The cutting head of an underwater dredger has a 300 mm auger between two end walls. This is the right wall, without the motor.

Datum: auger axis; x forward, z up.

- Auger shaft: 35 mm. Its flange bearing bolts to the outside with four M12, 65 mm from the axis, at 15°, 105°, 195° and 285° up from forward.
- A 60 mm cross tube butts against the inside at (-20, 208).
- A lifting cylinder's 25 mm pin passes at (-83, 200). A second plate shares its 34.4 kN equally.
- An 18 mm guard rod ends at (7, 167), held by an M10 bolt.
- The head tilts up to 22° nose down. The auger must touch the silt before this wall does.
- The wall should keep silt from escaping sideways behind the auger.
- Sand, stones, fresh water. 20 a year.

Three loads meet here, from bearing, tube and cylinder, so one 12 mm S355 plate carries them all. It is laser-cut, with the pin hole reamed after welding.

The lower part is a rounded shield of 132 mm radius, set back from the auger's axis. The 150 mm flights stand 23 mm ahead of it and 10 mm below, and 18 mm below with the head tilted 22°, so the auger meets the silt first. When the head is deep the wall still has to cut a narrow slot beside the auger. Behind the axis it reaches 153 mm and covers the auger's end.

Above the shield the plate narrows to a lug round tube and pin. At the pin at least 15.5 mm of steel remains on each side: 17.2 kN / (2 x 15.5 x 12) = 46 MPa.

A 50 mm hole clears the shaft, which only the bearing may touch. The bearing's four holes are threaded M12, and 12 mm of plate gives one diameter of thread, so no nuts sit beside the auger.

The model, in CadQuery:

```python
"""End plate. Each takes a flange bearing, and the left one the motor's lantern too.

Drawn flat: the origin is on the auger's axis, x forward, y up, and z outward from the inside face.
The points among the constants are (x, z) on the whole robot.
"""

import math
import cadquery as cq


class Lobe:
    """An outline runs round this centre at radius r."""

    def __init__(self, x, z, r):
        self.centre = (x, z)
        self.r = r


SIDES = (-1, 1)  # right, left
DECK_X, DECK_Z, DECK_T = (-567, 434), 464, 8
TUBE = (40, 3, 5)  # side, wall, corner radius
TUBE_Z = DECK_Z - DECK_T - TUBE[0] / 2
PIN = 25
LUG_REACH = 34
LUG_R = 25
HEAD_PLATE_T = 12
LIFT_RAM = [(DECK_X[1] + LUG_REACH, TUBE_Z), (772, 462)]
CROSS_TUBE = (835, 470)
CROSS_TUBE_D = 60
GUARD_ROD = (862, 429)
END_PLATE, END_PLATE_R = [(834, 254), (850, 320)], 132
AUGER = (855, 262)
STUB_D = 35
UCF_BOLTS = 92
UCF_TURN = -30
LANTERN_BOLTS = (90, 184)
CLEAR = {4: 4.5, 5: 5.5, 6: 6.6, 8: 9, 10: 11, 12: 13.5}


def polar(at, length, degrees):
    return (at[0] + length * math.cos(math.radians(degrees)), at[1] + length * math.sin(math.radians(degrees)))


def slope(a, b):
    return math.degrees(math.atan2(b[1] - a[1], b[0] - a[0]))


def rel(point, origin):
    return (point[0] - origin[0], point[1] - origin[1])


def contour(nodes, origin=(0, 0)):
    """A closed outline through corners (x, y) or (x, y, fillet) and round Lobes, anticlockwise."""
    spots = [rel(n.centre if isinstance(n, Lobe) else n, origin) for n in nodes]
    radii = [n.r if isinstance(n, Lobe) else 0 for n in nodes]
    runs = []
    for a, b, ra, rb in zip(spots, spots[1:] + spots[:1], radii, radii[1:] + radii[:1]):
        heading = slope(a, b) - math.degrees(math.asin((rb - ra) / math.dist(a, b)))
        runs.append([polar(a, ra, heading - 90), polar(b, rb, heading - 90), heading])
    middles = []  # of the arc at each node, None at a sharp corner
    for k, node in enumerate(nodes):
        before, after = runs[k - 1], runs[k]
        turn = (after[2] - before[2] + 180) % 360 - 180
        middle = None
        if isinstance(node, Lobe):
            middle = polar(spots[k], node.r, before[2] - 90 + turn % 360 / 2)
        elif len(node) > 2:
            back = node[2] * math.tan(math.radians(abs(turn) / 2))
            before[1], after[0] = polar(spots[k], -back, before[2]), polar(spots[k], back, after[2])
            sag = node[2] * (1 / math.cos(math.radians(turn / 2)) - 1)
            middle = polar(spots[k], sag, before[2] + turn / 2 + math.copysign(90, turn))
        middles.append(middle)
    outline = cq.Workplane("XY").moveTo(*runs[0][0])
    for run, following, middle in zip(runs, runs[1:] + runs[:1], middles[1:] + middles[:1]):
        outline = outline.lineTo(*run[1])
        if middle:
            outline = outline.threePointArc(middle, following[0])
    return outline.close()


def grid(a, b):
    return [(i * a / 2, j * b / 2) for i in SIDES for j in SIDES]


def slot(a, b, width, origin):
    middle = ((a[0] + b[0]) / 2, (a[1] + b[1]) / 2)
    return cq.Workplane("XY").pushPoints([rel(middle, origin)]).slot2D(math.dist(a, b) + width, width, slope(a, b))


UCF_SPOTS = [polar((0, 0), UCF_BOLTS / math.sqrt(2), UCF_TURN + 45 + 90 * k) for k in range(4)]
motor = False

lug = contour(
    [(756, 400), (860, 400), Lobe(*CROSS_TUBE, CROSS_TUBE_D / 2 + 4), Lobe(*LIFT_RAM[1], LUG_R + 3), (768, 424, 20)],
    AUGER,
).extrude(HEAD_PLATE_T)

plate = (
    slot(*END_PLATE, 2 * END_PLATE_R, AUGER)
    .extrude(HEAD_PLATE_T)
    .union(lug)
    .pushPoints([(0, 0)])
    .circle((STUB_D + 15) / 2)
    .cutThruAll()
    .pushPoints(grid(UCF_BOLTS, UCF_BOLTS) + grid(*LANTERN_BOLTS) if motor else UCF_SPOTS)
    .circle(12 / 2)
    .cutThruAll()
    .pushPoints([rel(LIFT_RAM[1], AUGER)])
    .circle(PIN / 2)
    .cutThruAll()
    .pushPoints([rel(GUARD_ROD, AUGER)])
    .circle(CLEAR[10] / 2)
    .cutThruAll()
)

result = plate
```
